We need the upper body cover of an outdoor inspection robot, 60 a year, to keep rain and dirt off the hull and give the machine its look; the hull below is sealed by itself. Heights are from the floor, lengths from the robot's middle. A tab on each flank holds it by two M5 screws, 55 mm ahead of and behind the middle; the tabs' faces lean 36° inward and pass 276 mm out at 422 mm high. A lidar housing 133 mm across comes through 181 mm ahead, and looks out all round from 615 mm up. A mast stands in a lined well 160 mm wide, open to the rear. Behind the well, from 210 to 318 mm back, a separate deck covers the hull; it is 320 mm wide across its top, which lies 587 mm up. A separate nose covers the front up to about 475 mm; from 265 mm ahead of the middle its top edge falls to 390 mm at 143 mm ahead. A stop button with an M20 shank sits 84 mm behind the middle and 136 mm to the left. The rear steering housings, from 260 mm back, rise to 372 mm. Static charge must not build up.

At 60 a year, a cover about 880 mm long and 609 wide doesn't pay for an injection tool. I vacuum-form it from 4 mm ABS over a raised tool and trim it with a router. Antistatic paint deals with the charge.

Forming sets the shape: flat facets, edges rounded at 8 mm, and upright faces that lean at least 3° so that the shell lifts off the tool. The flanks follow the tabs' slope, so the four screws seat flat in 6 mm holes.

The roof is at 587 mm. A raised rim along both sides of the well reaches 597 mm, which stays under the lidar's view and keeps water on the roof beside the well out of it. The well's front edge has no rim: water from the roof ahead of it can run in, and the well's lining and open rear have to deal with it. The lidar's hole is 136 mm, 1.5 mm clear all round. The lower hem rises toward the rear and passes about 30 mm over the steering housings at full bump.

The part in build123d (millimetres):

```python
"""Shell."""

import math
from functools import cache
from build123d import *

LIDAR_X = -181
SHELL_T, SHELL_R, DRAFT = 4, 8, math.tan(math.radians(3))  # upright facets lean 3 degrees
ROOF_Z, ROOF_Y, ROOF_FRONT, ROOF_CORNER, ROOF_REAR = 587, 160, -256, 98, 200
WAIST_Z, WAIST_Y, NOSE_X, NOSE_Y, CHEEK_X, TAIL_X = 482, 237, -495, 163, -426, 392
FLANK_Y, FLANK_Z, SILL_Z = 302, 393, 344
WING_X, FLANK_FRONT, FLANK_REAR, FIN_X = -265, -135, 108, 235
SHELL_SCREW_X = 55
SHELL_SCREW_Z = 424
WELL_X, WELL_Y, RAMP_X, RIM_Y, RIM_Z, TAIL_GAP = -110, 80, -86, 108, 597, 150
STOP_AT = (84, -136)
LIDAR_BASE_D = 133
UP, DOWN, REAR, FRONT, RIGHT, LEFT = (Vector(v) for v in [(0, 0, 1), (0, 0, -1), (1, 0, 0), (-1, 0, 0), (0, 1, 0), (0, -1, 0)])
BELOW = (Align.CENTER, Align.CENTER, Align.MAX)
SIDES = (-1, 1)


def facing(spots, way):
    """A place at each spot, with z along way."""
    return [Plane(spot, z_dir=way).location for spot in spots]


def both_halves(half):
    """An outline from its half on the positive side of its first coordinate."""
    return [*half, *[(-u, v) for u, v in reversed(half)]]


def outline(corners, radius=0, plane=Plane.XY):
    """A sketch through corners, which radius rounds."""
    area = sum(a[0] * b[1] - a[1] * b[0] for a, b in zip(corners, [*corners[1:], corners[0]]))
    with BuildSketch(plane) as sketch:
        Polygon(*(corners if area > 0 else corners[::-1]), align=None)
        if radius:
            fillet(sketch.vertices(), radius)
    return sketch.sketch


def hole(spots, way, d, depth):
    with Locations(*facing(spots, way)):
        Cylinder(d / 2, depth, align=BELOW, mode=Mode.SUBTRACT)


def facet(a, b, c, inside=(0, 0, 420)):
    """The plane through three corners, facing away from inside."""
    normal = (Vector(b) - Vector(a)).cross(Vector(c) - Vector(a)).normalized()
    return Plane(a, z_dir=normal if normal.dot(Vector(a) - Vector(inside)) > 0 else -normal)


def leaning(a, b, lean, inside=(0, 0, 420)):
    """The upright plane through two corners, which moves outward by lean for each mm downward."""
    upright = facet(a, b, Vector(a) + DOWN, inside)
    return facet(a, b, Vector(a) + DOWN + upright.z_dir * lean, inside)


def paired(*planes):
    return [Plane((p.origin.X, s * p.origin.Y, p.origin.Z), z_dir=(p.z_dir.X, s * p.z_dir.Y, p.z_dir.Z)) for p in planes for s in SIDES]


def faceted(lobes, inset):
    """A solid with rounded edges; each of its lobes lies inset behind a list of planes."""
    cores = []
    for planes in lobes:
        cores.append(Solid.make_box(1400, 1000, 800, Plane((-700, -500, 0))))
        for plane in planes:
            cores[-1] = cores[-1].split(plane.offset(-SHELL_R), Keep.BOTTOM)
    return cores[0].fuse(*cores[1:]).clean().solid().offset_3d(None, SHELL_R - inset)


FLANK = facet((0, ROOF_Y, ROOF_Z), (1, ROOF_Y, ROOF_Z), (0, WAIST_Y, WAIST_Z))
TAIL = facet((ROOF_REAR, 0, ROOF_Z), (ROOF_REAR, 1, ROOF_Z), (TAIL_X, 0, WAIST_Z))
ROOF = Plane((0, 0, ROOF_Z))
SHELL_BRIM = SILL_Z - 20
WING_END, WELL_STEP, WELL_R, STOP_HOLE = (FLANK_FRONT + 20, FLANK_Y + 10), ROOF_REAR + 8, 9, 21
SHELL_PLAN = [(x, y) for y, x in both_halves([(NOSE_Y, NOSE_X), (WAIST_Y, CHEEK_X), (WAIST_Y, WING_X), WING_END[::-1], (WING_END[1], TAIL_X - 8)])]
WELL_PLAN = [(x, y) for y, x in both_halves([(WELL_Y, WELL_X + 4), (WELL_Y, WELL_STEP), (TAIL_GAP, WELL_STEP), (TAIL_GAP, TAIL_X + 20)])]
SHELL_HEM = [(FLANK_REAR + 25, SILL_Z), (FIN_X + 5, FLANK_Z), (TAIL_X, WAIST_Z - 8)]


def on_flank(z, x=0, side=1, inset=0):
    spot = Vector(x, ROOF_Y + (ROOF_Z - z) * (WAIST_Y - ROOF_Y) / (ROOF_Z - WAIST_Z), z) - FLANK.z_dir * inset
    return Vector(spot.X, side * spot.Y, spot.Z)


def flank_way(side):
    return Vector(0, side * FLANK.z_dir.Y, FLANK.z_dir.Z)


def shell_screws(side, inset=0):
    return [on_flank(SHELL_SCREW_Z, s * SHELL_SCREW_X, side, inset) for s in SIDES]


@cache
def shell_form(inset):
    """The whole hood before trimming; with inset = SHELL_T it is the forming tool."""
    brow = facet((NOSE_X, 0, WAIST_Z), (NOSE_X, 1, WAIST_Z), (ROOF_FRONT, 0, ROOF_Z))
    cheek = facet((NOSE_X, NOSE_Y, WAIST_Z), (CHEEK_X, WAIST_Y, WAIST_Z), (ROOF_FRONT, ROOF_CORNER, ROOF_Z))
    ends = [leaning((x, 0, WAIST_Z), (x, 1, WAIST_Z), 3 * DRAFT) for x in (NOSE_X - 20, TAIL_X + 12)]
    side = leaning((0, FLANK_Y, FLANK_Z), (1, FLANK_Y, FLANK_Z), DRAFT)
    fin = leaning((0, WAIST_Y, WAIST_Z), (1, WAIST_Y, WAIST_Z), DRAFT)
    haunch = leaning((FIN_X, WAIST_Y, WAIST_Z), (FLANK_REAR, FLANK_Y, FLANK_Z), DRAFT)
    common = [ROOF, brow, TAIL, *ends, Plane((0, 0, SHELL_BRIM - 30), z_dir=DOWN), *paired(FLANK, cheek)]
    ramp = facet((WELL_X + 8, 0, ROOF_Z), (WELL_X + 8, 1, ROOF_Z), (RAMP_X, 0, RIM_Z))
    bank = facet((0, RIM_Y + 6, ROOF_Z), (1, RIM_Y + 6, ROOF_Z), (0, RIM_Y - 8, RIM_Z))
    coaming = [Plane((0, 0, RIM_Z)), Plane((0, 0, ROOF_Z - 25), z_dir=DOWN), ramp, TAIL, *paired(bank)]
    return faceted([common + paired(side, haunch), common + paired(fin), coaming], inset)


def shell_trim():
    """Seen from above: all that the router leaves."""
    with BuildSketch() as plan:
        add(outline(SHELL_PLAN))
        add(outline(WELL_PLAN, WELL_R), mode=Mode.SUBTRACT)
        with Locations((LIDAR_X, 0)):
            Circle(LIDAR_BASE_D / 2 + 1.5, mode=Mode.SUBTRACT)
        with Locations(STOP_AT):
            Circle(STOP_HOLE / 2, mode=Mode.SUBTRACT)
    return plan.sketch


with BuildPart() as shell:
    add(shell_form(0))
    add(shell_form(SHELL_T), mode=Mode.SUBTRACT)
    extrude(Pos(0, 0, SILL_Z) * shell_trim(), ROOF_Z, mode=Mode.INTERSECT)
    extrude(outline([*SHELL_HEM, (TAIL_X, SHELL_BRIM), (SHELL_HEM[0][0], SHELL_BRIM)], plane=Plane.XZ), 2 * FLANK_Y, both=True, mode=Mode.SUBTRACT)
    for side in SIDES:
        hole(shell_screws(side, -1), flank_way(side), 6, SHELL_T + 2)

result = shell.part
```
